A belt pulley must keep its distance from a ball bearing on a small robot drive shaft. We need the piece between them, 300 a year.

Along the shaft, the bearing's face is at 0 and the pulley's face at 7 mm. The shaft is 15.01 mm in diameter there, sized to grip the bearing. The piece has to slide over that seat by hand. The bearing's inner ring is about 19.2 mm across its face, and the stationary outer ring begins just beyond it. Everything inside that diameter turns together at about 4,200 rpm. The pulley is held by its own end washer against the shaft, so no clamping force passes through. A light film of oil is likely.

The job is to set a distance without touching the stationary ring. A plain sleeve does it: 7 mm long, 19 mm outside and 15.2 mm inside.

The outside stays within the inner ring's face. The bore has 0.19 mm of play on the shaft, so the sleeve passes the bearing's tight seat without a press. That play doesn't affect the pulley, which is centred by the shaft itself.

C45 steel keeps the thin end faces from wearing against the pulley and bearing. The sleeve is turned from bar and parted off, with 0.3 mm chamfers to clear burrs and corners. With no clamping force to carry, it needs no hardening.

The part in build123d (millimetres):

```python
"""Spacer. Z runs along the shaft; the bearing's face, the brief's 0, is at Z = 68 here, and the pulley's face at Z = 75."""

import math
from dataclasses import dataclass
from build123d import *

LEAD_IN = 0.5
SEAL_CONE_ANGLE = 20
CHEEK_OUT = 62
PULLEY_Z = 75
SHAFT_BEARING = (15, 28, 7)
CROSS_FLANGE_WIDTH = 6


def turned(profile, plane=Plane.XY):
    """A body of revolution about Z through the corners (r, z); a third number rounds that corner."""
    section = Face(Wire.make_polygon([(p[0], 0, p[1]) for p in profile]))
    for r, z, radius in (p for p in profile if len(p) == 3):
        section = section.fillet_2d(radius, [section.vertices().sort_by_distance((r, 0, z))[0]])
    return plane * Solid.revolve(section, 360, Axis.Z)


def machine(features):
    """Cuts the features from the part that is being built."""
    add([solid for feature in features for solid in feature.solids()], mode=Mode.SUBTRACT)


@dataclass
class Round:
    """Outside and inside of a turned piece as steps (diameter, from z, to z), rising along Z. Outer corners are chamfered, and slight steps tapered."""
    outside: list
    inside: list = ()
    chamfer: float = LEAD_IN
    root: float = 0  # radius in the inside corners of a piece that is quenched
    cone: float = 0  # length of the lead-in for a shaft seal, at the lower end

    def contour(self, inner=False):
        steps, sign, points = (self.inside, -1, []) if inner else (self.outside, 1, [])
        for k, (d, z0, z1) in enumerate(steps):
            for z, other, way in ((z0, k - 1, 1), (z1, k + 1, -1)):
                drop = sign * (d - steps[other][0]) / 2 if 0 <= other < len(steps) else math.inf
                across, along = (self.chamfer, self.chamfer) if drop > self.chamfer + 0.4 else (drop, 1)
                if self.cone and other < 0 and not inner:
                    across, along = self.cone * math.tan(math.radians(SEAL_CONE_ANGLE)), self.cone
                corner = [(d / 2 - sign * across, z), (d / 2, z + way * along)] if drop > 0 else [(d / 2, z, self.root) if self.root else (d / 2, z)]
                points += [p for p in corner[::way] if not points or math.dist(p[:2], points[-1][:2]) > 0.001]
        return points

    def solid(self):
        outer = self.contour()
        return turned(outer + (self.contour(True)[::-1] or [(0, outer[-1][1]), (0, outer[0][1])]))


CROSS_TOP = CHEEK_OUT + CROSS_FLANGE_WIDTH
SPACER = Round([(19, CROSS_TOP, PULLEY_Z)], [(SHAFT_BEARING[0] + 0.2, CROSS_TOP, PULLEY_Z)], 0.3)
shape = SPACER
cuts = ()

with BuildPart() as piece:
    add(shape.solid())
    if cuts:
        machine(cuts)

result = piece.part
```
